Shaft for the elbow drive of a robot, 1,500 a year. It joins motor, brake and encoder to a strain wave gear. All distances run backward from the gear's output face:

- wave generator, bore 17 with a 5 mm keyway: 26 to 41
- seal lip for a 19 mm track: 41.5 to 45.5
- front bearing 20 × 32 × 7: 47 to 54, free to float in its housing
- magnet rotor, bore 26, bonded: 59 to 83
- rear bearing, same size: 89 to 96, its outer ring held both ways
- brake hub, bore 17 with a 5 mm keyway: 96 to 106
- encoder ring, bore 17, with a set screw: 107.2 to 113.5
- two flat wire circlips, 1.75 × 1.2, for a 17 mm shaft: 24.8 to 26 and 106 to 107.2

The gear's cup ends at 17.5 and the encoder's back is at 115. No cable passes through. Peak torque is 3.8 N m, reversing, at up to 5,000 rpm. The gear side is greased. No hub may creep along.

Everything that turns sits on this one piece, so its seats must share an axis. It is turned solid from C45, 91.5 long, and journals, seal track and hub seats are then ground.

The diameters rise from both ends to a 29 collar: 16.98, 19, 20.01, 23, then down through 25.94, 23, 20.01 and 16.98. Each part slides on from its own end. The 20 mm front bearing passes clear over the 19 mm track and does not scratch it. The nose is induction hardened, because the lip runs at about 5 m/s. The collar sets the rotor's place, and 0.06 is left for adhesive.

Two keyways, 1.9 deep, are milled 4.97 wide, tight on 5 mm keys because the torque reverses. The gear's key is 12 long with 7 straight: 3.8 N m at 8.5 mm is 447 N on 7 × 1.1 mm, or 58 MPa. Circlip grooves at the outer ends of wave generator and brake hub stop both from creeping.

CAD program (build123d, mm):

```python
"""Small rotor shaft."""

import math
from dataclasses import dataclass, replace
from build123d import *

PRESS = 0.03
BEARING_PRESS = 0.01
GLUE_LINE = 0.06
LEAD_IN = 0.5
PITCH = {2.5: 0.45, 3: 0.5, 4: 0.7, 5: 0.8, 6: 1, 8: 1.25, 12: 1}  # M12 is the fine thread of panel parts
CLEARANCE = {2.5: 2.9, 3: 3.4, 4: 4.5, 5: 5.5, 6: 6.6, 8: 9}
COUNTERBORE = {2.5: 5, 3: 6, 4: 7.5, 5: 9.5, 8: 14}
DRILL_POINT, JIG_POINT = 140, 0.6  # angle of the mill's drills; slope of the 118 degree drills of a jig
FAR = 600
WAYS = {"+X": (1, 0, 0), "-X": (-1, 0, 0), "+Y": (0, 1, 0), "-Y": (0, -1, 0), "+Z": (0, 0, 1), "-Z": (0, 0, -1)}


def sign(way):
    return 1 if way[0] == "+" else -1


def opposite(way):
    return "+-"[way[0] == "+"] + way[1]


def spot(way, point, level):
    place = list(point)
    place.insert("XYZ".index(way[1]), level)
    return Vector(*place)


def face(way, point, level):
    return Plane(spot(way, point, level), x_dir=(0, 1, 0) if way[1] == "X" else (1, 0, 0), z_dir=WAYS[way])


def polar(radius, angle, centre=(0, 0)):
    return centre[0] + radius * math.cos(math.radians(angle)), centre[1] + radius * math.sin(math.radians(angle))


def ring(count, diameter, centre=(0, 0), start=0):
    return tuple(polar(diameter / 2, start + 360 * k / count, centre) for k in range(count))


def spun(profile):
    """The solid that a profile of (radius, z) sweeps about z."""
    return Solid.revolve(Face(Wire.make_polygon([(r, 0, z) for r, z in profile])), 360, Axis.Z)


def outline(way, rect, level, radius=0):
    u0, u1, v0, v1 = rect
    wire = Wire.make_polygon([spot(way, p, level) for p in ((u0, v0), (u1, v0), (u1, v1), (u0, v1))])
    return Face(wire).fillet_2d(radius, Face(wire).vertices()).outer_wire() if radius else wire


@dataclass(frozen=True)
class Round:
    """Round holes from top to floor. how: drill, ream, tap, sink (a counterbore), pocket, seat (a fit with a lead-in) or cast."""
    name: str
    way: str
    points: tuple
    d: float
    top: float
    floor: float
    how: str = "drill"
    cored: bool = False

    @property
    def depth(self):
        return abs(self.top - self.floor)

    @property
    def pilot(self):
        """Diameter and depth of the drill that goes first."""
        if self.how == "tap":
            return round(self.d - PITCH[self.d] + 0.001, 2 if self.d < 3 else 1), self.depth + 2 * PITCH[self.d]
        return (round(self.d - (0.2 if self.d < 13 else 0.5), 1), self.depth + 1) if self.how == "ream" else (self.d, self.depth)

    def solids(self):
        r, (drill, deep) = self.d / 2, self.pilot
        profile = [(0, 0), *([(r + LEAD_IN, 0), (r, -LEAD_IN)] if self.how == "seat" else [(r, 0)]), (r, -self.depth)]
        if self.how in ("tap", "ream"):
            profile += [(drill / 2, -self.depth), (drill / 2, -deep)]
        point = drill / 2 / math.tan(math.radians(DRILL_POINT / 2)) if self.how in ("drill", "tap", "ream") else 0
        hole = spun([*profile, (0, -deep - point)])
        return [face(self.way, p, self.top).location * hole for p in self.points]


@dataclass(frozen=True)
class Slot:
    """A straight slot with round ends about start and end."""
    name: str
    way: str
    start: tuple
    end: tuple
    width: float
    top: float
    floor: float

    def solids(self):
        a, b = (spot(self.way, p, self.floor) for p in (self.start, self.end))
        with BuildSketch(Plane((a + b) / 2, x_dir=b - a, z_dir=WAYS[self.way])) as slot:
            SlotCenterToCenter((b - a).length, self.width)
        return [Solid.extrude(slot.sketch.face(), spot(self.way, (0, 0), self.top - self.floor))]


@dataclass(frozen=True)
class Dowels:
    """Dowels across the joint at level. They are pressed sunk deep into the face that looks along way, and slide into the other."""
    piece: str
    d: float
    length: float
    way: str
    points: tuple
    level: float
    sunk: float

    @property
    def floor(self):
        return self.level - sign(self.way) * self.sunk

    def tight(self):
        return Round("dowel holes", self.way, self.points, self.d - PRESS, self.level, self.floor, "ream")

    def sliding(self):
        return Round("dowel holes", opposite(self.way), self.points, self.d + PRESS, self.level, self.floor + sign(self.way) * (self.length + 0.5), "ream")

    def hole_and_slot(self, slack):
        """The first dowel locates in a reamed hole. The second only clocks, in a slot that points at the first and has slack each way."""
        holes, (first, second) = self.sliding(), self.points
        heading = math.degrees(math.atan2(first[1] - second[1], first[0] - second[0]))
        return replace(holes, points=(first,)), Slot("dowel slot", holes.way, polar(-slack, heading, second), polar(slack, heading, second), holes.d, holes.top, holes.floor)


@dataclass(frozen=True)
class Screws:
    """A set of screws whose heads look along way. The thread begins at level; grip is what they clamp."""
    name: str
    d: float
    length: float
    way: str
    points: tuple
    level: float
    grip: float
    head: str = "Cap"

    @property
    def seat(self):
        return self.level + sign(self.way) * self.grip

    def tapped(self, through=None):
        depth = through + 2 * PITCH[self.d] if through else math.ceil(self.length - self.grip + 1.5 * PITCH[self.d])
        return Round(f"{self.name} threads", self.way, self.points, self.d, self.level, self.level - sign(self.way) * depth, "tap")

    def drilled(self):
        return Round(f"{self.name} holes", self.way, self.points, CLEARANCE[self.d], self.seat, self.level - sign(self.way) * 0.5)

    def drilled_from_behind(self):
        return Round(f"{self.name} holes", opposite(self.way), self.points, CLEARANCE[self.d], self.level, self.seat + sign(self.way) * 0.5)

    def sunk(self, top):
        return Round(f"{self.name} counterbores", self.way, self.points, COUNTERBORE[self.d], top, self.seat, "sink")

    def moved(self, way, centre, origin):
        """The same set on a unit whose z axis looks along way and whose origin lies at centre and origin."""
        points = tuple((u + centre[0], v + centre[1]) for u, v in self.points)
        return replace(self, way=way if self.way == "+Z" else opposite(way), points=points, level=origin + sign(way) * self.level)


@dataclass(frozen=True)
class Turned:
    """A turned piece from z = top downward: each step is a diameter and the z at which it ends. Outer corners are chamfered."""
    top: float
    outside: tuple
    inside: tuple = ()
    edge: float = 0.4
    grooves: tuple = ()  # diameter, upper z, width
    point: float = 0  # height of a cone at the lower end, which fits a twist drill's point

    def side(self, steps, out):
        points = [(steps[0][0] / 2 - out * self.edge, self.top), (steps[0][0] / 2, self.top - self.edge)]
        for (d, z), (following, _) in zip(steps, steps[1:]):
            r, s = d / 2, following / 2
            edge = self.edge if abs(s - r) > self.edge + 0.25 else abs(s - r)
            points += [(r, z), (s - out * edge, z), (s, z - edge)] if (s - r) * out > 0 else [(r, z + edge), (r - out * edge, z), (s, z)]
        d, z = steps[-1]
        rise, run = (self.point, self.point / JIG_POINT) if self.point else (self.edge, self.edge)
        points += [(d / 2, z + rise), (d / 2 - out * run, z)]
        return [p for k, p in enumerate(points) if not k or math.dist(p, points[k - 1]) > 1e-6]

    def section(self):
        bore = self.side(self.inside, -1) if self.inside else [(0, self.top), (0, self.outside[-1][1])]
        whole = Face(Wire.make_polygon([(r, 0, z) for r, z in self.side(self.outside, 1) + bore[::-1]]))
        return whole.cut(*(Face(outline("+Y", (d / 2, FAR, z - width, z), 0)) for d, z, width in self.grooves)) if self.grooves else whole


def machine(*features):
    """Cuts features from the part that is being built."""
    if features:
        add([solid for feature in features for solid in feature.solids()], mode=Mode.SUBTRACT, clean=False)


@dataclass(frozen=True)
class Reducer:
    """A housed strain wave reducer. Its output face is z = 0, and all of it lies below."""
    flange: float
    nose: float
    output: float
    cup: float
    pilot: float
    bore: float
    front: float  # depth of the flange's front,
    rear: float  # of its rear
    end: float  # and of the pilot's end
    hub: float  # thickness of the output
    bolts: tuple  # count, circle, size, length
    output_bolts: tuple  # points, size, length, grip
    grams: float
    proud: float = 4

    @property
    def flange_screws(self):
        count, circle, d, length = self.bolts
        return Screws("reducer", d, length, "+Z", ring(count, circle, start=180 / count), -self.rear, self.rear - self.front)

    @property
    def output_screws(self):
        points, d, length, grip = self.output_bolts
        return Screws("output", d, length, "+Z", points, 0, grip)

    @property
    def cam_top(self):
        return min(8, self.rear - self.front - 1) - self.rear

    def output_pin(self, way="+Z", centre=(0, 0), level=0, sunk=5.5):
        """The dowel on the bolt circle that clocks the link."""
        return Dowels("Output dowel", 4, 10, way, (polar(math.hypot(*self.output_bolts[0][0]), 0, centre),), level, sunk)


SIZE_25 = Reducer(107, 86, 60, 58, 67, 0, 24, 34, 41, 17, (10, 96, 5, 20), (ring(8, 44, start=22.5), 6, 20, 11), 1500)
BEARING_WIDTH = 7
SEAL_WIDTH = 4
SHIELD = 6.5
ENCODER_THICK = 7
WAVE_ROOM = 1.5
KEY_WIDTH, KEY_HEIGHT, KEYWAY_DEPTH, GEAR_KEY, BRAKE_KEY = 5, 3, 1.9, 12, 8  # DIN 6885-3; a motor's peak puts 60 MPa on the gear key's flank
BRAKE_HUB, HUB_PLAY, TUBE_SEAL, SHAFT_NOSE, TRACK, SPIGOT = 10, 0.02, 28, 9, 5.5, 1.5
RETAINER_GROOVE = 1.3


@dataclass(frozen=True)
class Drive:
    """A frameless motor with brake and encoder behind a reducer, in the reducer's frame.

    The rear bearing locates the shaft both ways: the brake shuts its outer ring in the end shield, and the brake's hub and a
    retaining ring keep its inner ring at the shaft's shoulder. The front bearing floats against a wave washer.
    A recess in the end shield centres the brake, and one in the brake the encoder: its reading gap of 0.5 holds within 0.1.
    The seals run on tracks of 55 HRC, plunge ground; the front bearing passes clear over its seal's track."""
    name: str
    reducer: Reducer
    housing: float
    stator: float
    air_gap: float
    stack: float
    journal: float
    bearing: float
    seal: float
    hollow: float
    brake: float
    brake_thick: float
    bolts: tuple  # circle, size

    wall = property(lambda s: -s.reducer.end - 0.5)
    front_bearing = property(lambda s: s.wall - SEAL_WIDTH - WAVE_ROOM - BEARING_WIDTH)
    stator_top = property(lambda s: s.front_bearing - 2)
    stator_end = property(lambda s: s.stator_top - s.stack)
    housing_end = property(lambda s: s.stator_end - 3.5)
    shield_end = property(lambda s: s.housing_end - SHIELD)
    brake_end = property(lambda s: s.shield_end - s.brake_thick)
    encoder_end = property(lambda s: s.brake_end - ENCODER_THICK)
    encoder = property(lambda s: s.journal + 26)
    encoder_spigot = property(lambda s: s.journal + 14)
    shield_rim = property(lambda s: s.shield_end - SPIGOT)
    track = property(lambda s: s.journal - 1)
    stub = property(lambda s: s.journal - 3)
    hub_end = property(lambda s: s.shield_end - BRAKE_HUB)
    ring_screw = property(lambda s: s.brake_end - 3)
    rotor_bore = property(lambda s: s.journal + 6)
    terminal = property(lambda s: s.stator / 2 - 5)

    @property
    def keyways(self):
        """For the wave generator, and for the brake's hub. They are P9, tight on their keys, as the torque reverses."""
        middles = ((self.reducer.cam_top - self.reducer.end) / 2, self.shield_end - BRAKE_HUB / 2)
        return [Slot("keyway", "+X", (0, z + (length - KEY_WIDTH) / 2), (0, z - (length - KEY_WIDTH) / 2), KEY_WIDTH - PRESS, self.stub / 2 + 0.5, self.stub / 2 - KEYWAY_DEPTH)
                for z, length in zip(middles, (GEAR_KEY, BRAKE_KEY))]

    @property
    def housing_screws(self):
        return Screws("housing", self.bolts[1], 16, "-Z", ring(4, self.bolts[0], start=60), -self.reducer.rear, 10)

    @property
    def shield_screws(self):
        return Screws("end shield", self.bolts[1], 16, "-Z", ring(4, self.bolts[0], start=30), self.housing_end, SHIELD + SPIGOT)

    @property
    def brake_screws(self):
        return Screws("brake", 3, 12, "-Z", ring(3, self.brake - 8, start=60), self.shield_end, 7)

    @property
    def encoder_screws(self):
        return Screws("encoder", 2.5, 8, "-Z", ring(2, self.encoder - 8, start=90), self.brake_end, 4)


SMALL = Drive("Small", SIZE_25, 85, 68, 44, 30, 20, 32, 27, 0, 49, 12, (76.5, 3))  # the elbow's rated torque asks under 16 kPa of the motor's air gap


def rotor_shaft_shape(m):
    stub, journal, top, end = m.stub - HUB_PLAY, m.journal + BEARING_PRESS, m.reducer.cam_top + (SHAFT_NOSE if m.hollow else 3.5), m.encoder_end + 1
    outside = ((stub, -m.reducer.end), (m.track, -m.reducer.end - TRACK), (journal, m.front_bearing), (m.journal + 3, m.stator_top), (m.journal + 9, m.stator_top - 3),
               (m.rotor_bore - GLUE_LINE, m.stator_end + 2), (m.journal + 3, m.shield_end + BEARING_WIDTH), (journal, m.shield_end + 0.3), (stub, end))
    grooves = tuple((m.stub - 1, z, RETAINER_GROOVE) for z in (m.reducer.cam_top + RETAINER_GROOVE, m.hub_end))
    return Turned(top, outside, ((TUBE_SEAL, top - TRACK), (m.hollow, end)) if m.hollow else (), grooves=grooves)


def turned(shape, *cuts):
    with BuildPart() as part:
        revolve(shape.section(), Axis.Z)
        machine(*cuts)
    return part.part


def hole(point, d, slot=0, angle=0):
    """A cut hole: its centre, width, and the length and direction over which it is drawn out."""
    return point, d, slot, angle


WHITE, DARK = "#f3f1ea", "#2b2c2e"
CAST, ALLOY, STEEL, PLATE = "aluminium A356", "aluminium 6061-T6", "steel C45", "steel DC01"
MADE = {
    **dict.fromkeys(("Base", "Turret", "Turret cable housing", "Upper arm", "Arm cable housing", "Elbow housing", "Forearm"), (CAST, f"{WHITE} paint")),
    "Wrist body": (CAST, f"{DARK} paint"), "Wrist cap": ("ABS", f"{DARK} plastic"),
    **dict.fromkeys(("Large cap", "Small cap", "Shoulder dome", "Arm cover", "Elbow cover", "Fork cover"), ("ABS", f"{WHITE} plastic")),
    **{f"{size} {piece}": (STEEL, "blackened steel") for size in ("Large", "Small") for piece in ("motor housing", "end shield")},
    **dict.fromkeys(("Large rotor shaft", "Small rotor shaft"), (STEEL, "steel")),
    **dict.fromkeys(("Trunnion", "Calibration boss"), (STEEL, "blackened steel")), "Tool flange": ("stainless steel 303", "stainless steel"),
    **dict.fromkeys(("J6 adapter", "Tool plate", "Stem shoe"), (ALLOY, "aluminium")), "Stem": ("aluminium 6063-T6", "aluminium"),
    "J1 cable tube": ("mild steel S235", "blackened steel"), "J4 stop slider": (STEEL, "blackened steel"),
    **dict.fromkeys(("Connector plate", "Bottom cover", "J5 motor plate", "J4 motor bracket", "Cable bracket"), (PLATE, "zinc steel")),
    "Encoder board": ("FR4", "green plastic"),
    **dict.fromkeys(("J1 loop bracket", "Drum bracket"), (PLATE, "zinc steel")), "Tube holder": (STEEL, "blackened steel"),
    "J5 input housing": (STEEL, "blackened steel"), "J5 input shaft": (STEEL, "steel"),
    "Stop post": ("structural steel S355", "blackened steel"), **dict.fromkeys(("J2 buffer", "J3 buffer", "Loop drum", "Glide plate"), ("acetal (POM)", f"{WHITE} plastic")),
}
PIECES = {name: {"folder": name.lower().replace(" ", "_"), "material": material, "finish": finish} for name, (material, finish) in MADE.items()}


def buy(piece, name, finish=None, grams=None, threads=None, **more):
    PIECES[piece] = {"bought": name, **{key: value for key, value in dict(finish=finish, grams=grams, threads=threads, **more).items() if value}}
    return piece


for piece, length in (("Gear key", GEAR_KEY), ("Brake key", BRAKE_KEY)):
    buy(piece, f"parallel key DIN 6885-3 A {KEY_WIDTH} x {KEY_HEIGHT} x {length}", "steel", material=STEEL)

result = turned(rotor_shaft_shape(SMALL), *SMALL.keyways)
```
